- Turned half round by a knob, it locks or frees one folding arm of a drone.
- Datum: the upright turning axis, at the lower face of its bearing; z up, x toward the arm.
- Bearing: bore 7.0, from z = 0 to 4.8.
- Knob: round seat 6.0 across with a flat 2.15 from the axis, on the x side when shut, from z = 5.2 to 9.2. An M2.5 screw comes down through it to z = 4.2.
- The arm's hook: 10 wide, tip at z = -4, throat at z = -7. Shut, its outer face is curved and lies 7.8 from the axis, on the x side.
- Shut, the part keeps the hook from moving outward against 118 N, after drawing it in by at least 0.5. Open, it leaves the hook free.
- Room: radius 10.2, down to the hook's throat.
- Outdoors, greased, about 500 operations yearly. 8,000 a year.

A small part with a curved track, a shaft and a key suits zinc die casting, which fills thin rims cleanly. Nickel plating protects it.

Under a sector 3.5 mm thick hangs a rim 2.6 mm deep. Both cover only 130°, so the open cam leaves the hook's path clear. The rim's inner face is an arc of 9 mm radius set 1.2 off centre. Its distance from the axis falls from 8.4 at the ends to 7.8 in the middle, which draws the hook in by 0.6. The slope is about 7° at the ends and nothing when shut, so the hook's pull can't turn it back.

In the middle the rim is 2.0 mm thick at its root. The hook's face is curved more tightly than the rim, so it bears only there, about 1.5 mm below the root. Spread over some 3 mm of the rim, 118 N bends it with about 90 MPa; die-cast zinc yields at about 210 MPa. The journal sees 18 MPa.

The journal is cast oversize, then milled to 6.95 mm for a close running fit. Above it a 6 mm stem with one flat keys the knob, and an M2.5 thread 6 mm deep takes its screw.

The part in FreeCAD (millimetres):

```python
"""Latch cam, shut; z = 0 is the sector's upper face, 0.1 below the bearing's lower face."""

import math
import FreeCAD as App
import Part
from FreeCAD import Vector

SHEET = 2  # all flat plates
PLAY = 0.05  # off the shaft of a running fit
DRAFT = 1  # degrees
PITCH = {2: 0.4, 2.5: 0.45, 3: 0.5, 4: 0.7}
FOOT_D = 25.8
SKID_D = 16
LEG_TUBE_L, LEG_TUBE_AT = 423.5, 21
LEG_L = LEG_TUBE_AT + LEG_TUBE_L + SKID_D / 2
LEG_LEAN = 13.5
LEG_Z = FOOT_D / 2 + LEG_L * math.cos(math.radians(LEG_LEAN))
RETRACT_TOP = 19
PILLAR_L = 37
BOARD_Z = LEG_Z + RETRACT_TOP
DECK_Z = BOARD_Z + SHEET
ROOF_Z = DECK_Z + PILLAR_L
TOP_Z = ROOF_Z + SHEET
BASE_T = 3
JOURNAL_D, JOURNAL_STOCK, STEM_D, STEM_FLAT, STEM_KEY, STEM_THREAD = 7, 0.3, 6, 0.9, 4, 6
CAM_T, CAM_RIM, CAM_HUB_R, CAM_IN_R, CAM_OUT_R, CAM_HALF = 3.5, 2.6, 4.6, 7.8, 9.9, 65
CAM_TRACK_R = 9  # off centre, so that the track rises 0.6 from the rim's ends to its middle
CAM_Z = ROOF_Z - BASE_T - 0.1
KNOB_Z = TOP_Z + 0.2
STEM_L, JOURNAL_L = KNOB_Z + STEM_KEY - CAM_Z, TOP_Z - CAM_Z
DOWN = Vector(0, 0, -1)


def tap_drill(size):
    return round(size - PITCH[size], 2)


def drill_depth(size, thread):
    return round(thread + 2 * PITCH[size], 1)


def tapped(size, thread):
    """A blind tapped hole below z = 0."""
    core, depth = tap_drill(size) / 2, drill_depth(size, thread)
    hole = Part.makeCylinder(size / 2, thread, Vector(0, 0, 0), DOWN)
    drill = Part.makeCylinder(core, depth - thread, Vector(0, 0, -thread), DOWN)
    tip = Part.makeCone(core, 0, 0.6 * core, Vector(0, 0, -depth), DOWN)
    return hole.multiFuse([drill, tip]).removeSplitter()


def cam_sector(z, inset):
    """The sector's outline at a height, moved inwards by its draft."""
    radius = CAM_OUT_R - inset
    half = math.radians(CAM_HALF)
    angle = half - math.asin(inset / radius)
    x, y = radius * math.cos(angle), radius * math.sin(angle)
    apex = Vector(inset / math.sin(half), 0, z)
    start, end = Vector(x, y, z), Vector(x, -y, z)
    return Part.Wire([
        Part.Arc(start, Vector(radius, 0, z), end).toShape(),
        Part.LineSegment(end, apex).toShape(),
        Part.LineSegment(apex, start).toShape(),
    ])


def cam_track():
    """The room inside the cam's rim, which narrows from both ends to draw the hook in."""
    depth = CAM_RIM + 1
    wide = CAM_TRACK_R + depth * math.tan(math.radians(DRAFT))
    return Part.makeCone(CAM_TRACK_R, wide, depth, Vector(CAM_IN_R - CAM_TRACK_R, 0, -CAM_T), DOWN)


def cam_blank():
    """The latch cam as cast."""
    flat, journal = STEM_D / 2 - STEM_FLAT, JOURNAL_D / 2 + JOURNAL_STOCK
    height = CAM_T + CAM_RIM
    inset = height * math.tan(math.radians(DRAFT))
    sector = Part.makeLoft([cam_sector(0, 0), cam_sector(-height, inset)], True, True)
    blank = sector.cut(cam_track())
    blank = blank.multiFuse([
        Part.makeCone(CAM_HUB_R - 0.1, CAM_HUB_R, CAM_T, Vector(0, 0, -CAM_T)),
        Part.makeCone(journal, journal - 0.1, JOURNAL_L),
        Part.makeCone(STEM_D / 2 - PLAY / 2, STEM_D / 2 - 0.1, STEM_L - JOURNAL_L, Vector(0, 0, JOURNAL_L)),
    ]).removeSplitter()
    points = [(flat, JOURNAL_L), (flat - 0.06, STEM_L), (STEM_D, STEM_L), (STEM_D, JOURNAL_L), (flat, JOURNAL_L)]
    profile = Part.Face(Part.makePolygon([Vector(x, -STEM_D, z) for x, z in points]))
    return blank.cut(profile.extrude(Vector(0, 2 * STEM_D, 0)))


def tube(outer, bore, length):
    return Part.makeCylinder(outer / 2, length).cut(Part.makeCylinder(bore / 2, length))


cam = cam_blank()
cam = cam.cut(tube(2 * JOURNAL_D, JOURNAL_D - PLAY, JOURNAL_L))
cam = cam.cut(tapped(2.5, STEM_THREAD).translated(Vector(0, 0, STEM_L)))

result = cam.removeSplitter()
Part.show(result)
```
